The mower's oil tank hangs through an opening in a 5 mm deck and needs four supports, two on each long side. Seen from the tank's wall, which is 2 mm steel sheet, the deck's edge begins 3 mm out, and an M8 nut sits under the deck 20 mm out. A valve block stands 39 mm out, so stay inside that. The full tank weighs about 65 kg. On rough ground reckon with 2 g up or down, shared by the four: 320 N each. Engine vibration is constant, and the wall must not crack at the support. The tank comes out for repair from above. We use 320 a year.

A flat tab on the deck is enough, since the deck starts only 3 mm from the wall and takes the weight almost directly. The ear is laser-cut from 5 mm S235, 34 mm wide and 70 long, with a 9 mm hole 20 mm from the wall for an M8 screw.

The upward jolt is the harder case. 320 N on a 20 mm lever is 6.4 N m, or 22 MPa in the ear. The thin wall is the weaker side, so the ear's long edge lies against it and spreads the weld over 70 mm.

The outer corners are rounded to 10 mm. The edge ends 5 mm short of the valve block. The ear is welded to the tank and painted with it.

CAD program (CadQuery, mm):

```python
"""Oil tank ear."""

import cadquery as cq

CLEAR = {3: 3.2, 6: 6.6, 8: 9, 10: 11, 12: 13.5, 16: 17.5}
OIL_EAR, OIL_EAR_T, OIL_EAR_HOLES = (34, 70), 5, (20, 205)

width, length = OIL_EAR
ear = (
    cq.Workplane("XY")
    .box(width, length, OIL_EAR_T, centered=(False, True, False))
    .edges("|Z and >X")
    .fillet(10)
    .cut(
        cq.Workplane("XY")
        .center(OIL_EAR_HOLES[0], 0)
        .circle(CLEAR[8] / 2)
        .extrude(OIL_EAR_T)
    )
)

result = ear
```
